A hand crank raises a heavy slide through a worm, a wheel and a lifting screw. Design the wheel.

- It turns the screw one fifth of a turn for each turn of a four-start, right-hand steel worm. The worm has normal module 2.5, pressure angle 20 degrees, lead angle 18 degrees and pitch diameter 32.4 mm.
- The axes cross at right angles, 42.5 mm apart.
- The screw's journal is 20 mm, with a 6 x 6 key.
- The wheel rests on a bearing ring 35 mm across, 20 mm below the worm's axis. A 37 mm washer clamps it from above, 10 mm over that axis.
- Worst load: someone cranks against the end stop with 50 N at 87 mm radius.
- The greased, closed box leaves 32 mm of radius.
- 1,200 a year.

One fifth of a turn from four starts means 20 teeth. With module 2.5 and an 18 degree helix the pitch diameter is 52.6 mm, which fits the 42.5 mm centres. The tips reach 28.8 mm radius, inside the box.

Bronze CuSn12 slides well on a steel worm under grease. The blank is turned from cast bar, the keyway broached, and the teeth hobbed on the finished bore so that they run true to it.

- The face is 20 mm wide. Against the stop, 50 x 87 mm x 5 is at most 21.8 N m, or 830 N at the teeth. On one tooth that is about 50 N/mm² at the root.
- A hub 34 mm in diameter and 10 mm long reaches down to the bearing ring and puts the teeth level with the worm.
- The teeth are thinned for 0.15 mm of backlash, so the pair doesn't bind.

The part in CadQuery (millimetres):

```python
"""Worm wheel. Right-hand helical involute teeth; the origin is in the middle of their face."""

import math
import cadquery as cq

MODULE = 2.5
TEETH = 20
PRESSURE_ANGLE = 20
LEAD_ANGLE = 18
WHEEL_FACE = 20
ROOT_R = MODULE / 2
BACKLASH = 0.15
WHEEL_HUB = (34, 10)
WHEEL_KEYWAY = (6, 12.8)
SCREW_BUSH = (20, 26, 25)


def polar(r, angle):
    return cq.Vector(r * math.cos(math.radians(angle)), r * math.sin(math.radians(angle)), 0)


def keyway(w, floor, z):
    """A DIN 6885 way through the +x side of a bore."""
    return (
        cq.Workplane("XY", origin=(0, 0, z[0]))
        .center(floor / 2, 0)
        .rect(floor, w)
        .extrude(z[1] - z[0])
    )


helix, normal = math.radians(LEAD_ANGLE), math.radians(PRESSURE_ANGLE)
r, pressure = TEETH * MODULE / math.cos(helix) / 2, math.atan(math.tan(normal) / math.cos(helix))
base, root, tip, twist = r * math.cos(pressure), r - 1.25 * MODULE, r + MODULE, math.degrees(WHEEL_FACE * math.tan(helix) / r)
thickness = math.pi * r / TEETH - BACKLASH / math.cos(helix) / math.cos(normal)


def half_tooth(radius):
    roll = math.acos(min(base / radius, 1))
    return math.degrees(thickness / 2 / r + math.tan(pressure) - pressure - math.tan(roll) + roll)


radii, foot = [base + (tip - base) * k / 5 for k in range(6)], half_tooth(base) + math.degrees(ROOT_R / root)
teeth = []
for k in range(TEETH):
    a = k * 360 / TEETH - twist / 2
    for s in (-1, 1):
        teeth.append(
            cq.Edge.makeTangentArc(
                polar(root, a + s * foot),
                polar(1, a + s * (foot - 90)),
                polar(base, a + s * half_tooth(base)),
            )
        )
        teeth.append(cq.Edge.makeSpline([polar(q, a + s * half_tooth(q)) for q in radii]))
    teeth.append(cq.Edge.makeThreePointArc(*[polar(tip, a + s * half_tooth(tip)) for s in (-1, 0, 1)]))
    teeth.append(
        cq.Edge.makeThreePointArc(
            polar(root, a + foot), polar(root, a + 180 / TEETH), polar(root, a + 360 / TEETH - foot)
        )
    )

wheel = (
    cq.Workplane("XY")
    .add(cq.Wire.assembleEdges(teeth))
    .toPending()
    .twistExtrude(WHEEL_FACE, twist)
    .translate((0, 0, -WHEEL_FACE / 2))
)
hub = cq.Workplane("XY", origin=(0, 0, -WHEEL_FACE / 2)).circle(WHEEL_HUB[0] / 2).extrude(-WHEEL_HUB[1])
bore = (
    cq.Workplane("XY", origin=(0, 0, WHEEL_FACE / 2))
    .circle(SCREW_BUSH[0] / 2)
    .extrude(-(WHEEL_FACE + WHEEL_HUB[1]))
)

result = (
    wheel.union(hub)
    .cut(bore)
    .cut(keyway(*WHEEL_KEYWAY, (-WHEEL_FACE / 2 - WHEEL_HUB[1], WHEEL_FACE / 2)))
)
```
